A flexible metal hose carries hot precursor vapour to a machine's hinged lid. It runs inside an outer hose from which air is extracted. At each end a screwed face seal could leak, and this part must enclose it and connect it to the outer hose.

Take the seal's face as zero, with the hose on the positive side.

- A soft silicone heating sleeve, 32 mm outside, covers the joint from −24 to +26 mm.
- The outer hose, 24 mm outside, ends at +32 mm.
- At +10 mm, air passes through the side. At the lower joint a 304L tube stub of 9.53 mm leads it to the extraction; at the lid, room air enters.
- Room: at the lower joint a flat plate lies at −24 mm. With the lid open, the upper one stands in a slot 58 mm wide.
- It must pull off by hand toward the hose, to free the joint for a spanner.
- Suction is at most 250 Pa. The heating may reach 135 °C.
- Both ends use the same part: 20 a year.

The shroud is a stepped sleeve, 38.1 mm outside and 64 mm long, from −22 to +42 mm. It stops 2 mm short of the plate and leaves 10 mm on each side in the slot.

The lip at its wide end is bored 31.4 mm, 0.6 mm under the heating sleeve. The soft silicone holds and seals it without a screw, and it still pulls off by hand. A 2 mm flare helps it on. At the other end a 24 mm bore, 10 mm deep, takes the outer hose.

Between them the bore opens to 35.7 mm. This leaves a gap of 1.85 mm round the heating sleeve, through which the air passes between the side hole and the outer hose.

The side hole is 9.7 mm, to take the stub for welding; at the lid it stays open. The wall there is 1.2 mm, ample for 250 Pa.

304L stands the heat and welds to the stub. At 20 a year I turn it from bar and bore it from the wide end, which needs no tooling.

The part in build123d (millimetres):

```python
"""Joint shroud."""

from build123d import *

BOOT_D = 32
JOINT_D, JOINT_WALL, JOINT_Z, JOINT_GRIP, JOINT_PORT_Z, OUTER_HOSE_D = 38.1, 1.2, (-22, 42), 10, 10, 24  # shrouds round the vapour hose's face seals, on the ends of its outer hose
HOSE_STUB_HOLE = 9.7
UP = (Align.CENTER, Align.CENTER, Align.MIN)
CUT = Mode.SUBTRACT
Y = Vector(0, 1, 0)


def spot(point, z_way, x_way=None):
    return Plane(point, x_dir=x_way, z_dir=z_way).location


def each(places, spots):
    return [place * s for place in places for s in spots]


def disc(d, z0, z1, at=(Location(),), mode=Mode.ADD):
    with Locations(*each(at, [Pos(0, 0, z0)])):
        Cylinder(d / 2, z1 - z0, align=UP, mode=mode)


def turned(profile, at=Location(), arc=360, mode=Mode.ADD):
    """Revolves (diameter, z) points about z."""
    with BuildSketch(Plane.XZ) as section:
        Polygon(*[(d / 2, z) for d, z in profile], align=None)
    revolve(at * section.sketch, Axis(at.position, Plane(at).z_dir), arc, mode=mode)


with BuildPart() as part:
    (low, top), grip, room = JOINT_Z, BOOT_D - 0.6, JOINT_D - 2 * JOINT_WALL  # pushed onto the heating's boot; it slides back along the hose for a spanner
    turned([(grip + 2, low), (JOINT_D, low), (JOINT_D, top), (OUTER_HOSE_D, top), (OUTER_HOSE_D, top - JOINT_GRIP), (room, top - JOINT_GRIP), (room, low + JOINT_GRIP), (grip, low + JOINT_GRIP), (grip, low + 2)])
    disc(HOSE_STUB_HOLE, 0, JOINT_D, [spot((0, 0, JOINT_PORT_Z), Y)], CUT)  # air enters the lid's shroud here, and leaves the lower one for the extract pipe

result = part.part
```
